Job: to keep dust and splashes out of a robot joint, between its cast housing and its plastic cap. The cap comes off for service and goes back on the same seal.

- The housing's rim is 6 mm wide. Its outer edge is two half circles of 90 mm radius, with centres at x = 0 and x = 45, joined by straights.
- The rim is level up to x = -35 and then falls at 15° toward +x.
- The cap's edge runs parallel to the rim, 2 mm above it. It is 3 mm wide. Through the cap's draft its outer edge lies 0.5 mm inside the housing's outside along the level part, and 0.3 mm outside it at the low end.
- A moulding gate mark may stand on the outermost 1 mm of the cap's edge; it must not press on the seal.
- Four M3 screws close the cap, so the force must stay low.
- 400 a year.

Four small screws can't squeeze solid rubber evenly round a 225 mm rim, so this is soft closed-cell foam. It is 3 mm thick and closes to the 2 mm gap. That third of squeeze also takes up unevenness in cap and casting.

The ring is 4.5 mm wide. Its outer edge has an 88.5 mm radius, 1.5 mm behind the housing's skin. That leaves the gate mark free. Only 1 mm behind the skin wouldn't: along the level part the cap's edge itself stands 0.5 mm in, so the mark could press on the outer 0.5 mm of the foam. Its inner edge, at 84 mm, follows the rim's own. The cap's edge still bears on 2 mm of foam along the level part and 1.2 mm at the low end.

It is laser-cut flat from sheet, so it needs no mould. On the housing it lies level as far as x = -35 and bends there by 15° to follow the slope; foam this soft does so without a joint. On one of the arm's two shoulder joints the cap faces sideways, so a loose ring would drop while the cap is off. The sheet therefore has a self-adhesive back, and the ring is stuck to the rim, flush with its inner edge.

CAD program (FreeCAD, mm):

```python
"""Shoulder cap gasket."""

import math

import FreeCAD as App
import Part
from FreeCAD import Vector

CAP_GASKET_T = 3  # foam sheet with a self-adhesive back, which is stuck to the rim
CAP_GASKET_BACK = 1.5  # behind the housing's skin, which leaves the cap's gate mark free


class Size:
    """One size of joint. z runs from its output face toward its cap; the barrel swells to +x and the branch leaves to -x."""

    def __init__(self, radius, swell, top, rim, knee, slant, wall):
        self.radius, self.swell, self.top = radius, swell, top
        self.rim, self.knee, self.slant = rim, knee, slant
        self.wall = wall

    def rim_at(self, x):
        """Height of the housing's rim, which is level over the branch and falls toward the swell."""
        return self.rim - max(x - self.knee, 0) * math.tan(math.radians(self.slant))


SHOULDER = Size(
    radius=90, swell=45, top=245,
    rim=216, knee=-35, slant=15,
    wall=6,
)


def obround(radius, swell):
    return Part.Face(Part.Wire([
        Part.LineSegment(Vector(0, -radius, 0), Vector(swell, -radius, 0)).toShape(),
        Part.Arc(Vector(swell, -radius, 0), Vector(swell + radius, 0, 0), Vector(swell, radius, 0)).toShape(),
        Part.LineSegment(Vector(swell, radius, 0), Vector(0, radius, 0)).toShape(),
        Part.Arc(Vector(0, radius, 0), Vector(-radius, 0, 0), Vector(0, -radius, 0)).toShape(),
    ]))


def rim_plane(s, x1, x2):
    """The plane of the housing's rim from x1 to x2."""
    far = 3 * s.radius
    z1, z2 = s.rim_at(x1), s.rim_at(x2)
    return Part.Face(Part.makePolygon([
        Vector(x1, -far, z1), Vector(x2, -far, z2), Vector(x2, far, z2), Vector(x1, far, z1), Vector(x1, -far, z1),
    ]))


def gasket_radii(s):
    return s.radius - CAP_GASKET_BACK, s.radius - s.wall


s = SHOULDER

outer, inner = gasket_radii(s)
up = Vector(0, 0, s.top)
wall = obround(outer, s.swell).extrude(up).cut(obround(inner, s.swell).extrude(up))
far = 3 * s.radius
level = rim_plane(s, -far, s.knee).common(wall).Faces[0]
slanted = rim_plane(s, s.knee, far).common(wall).Faces[0]

slant = math.radians(s.slant)
gasket = level.extrude(Vector(0, 0, CAP_GASKET_T))
ends = [f for f in gasket.Faces if abs(f.CenterOfMass.x - s.knee) < 0.001]
bends = [f.revolve(Vector(s.knee, 0, s.rim), Vector(0, 1, 0), s.slant) for f in ends]
slope = slanted.extrude(Vector(math.sin(slant), 0, math.cos(slant)) * CAP_GASKET_T)
gasket = gasket.multiFuse(bends + [slope]).removeSplitter()

result = gasket
Part.show(result)
```
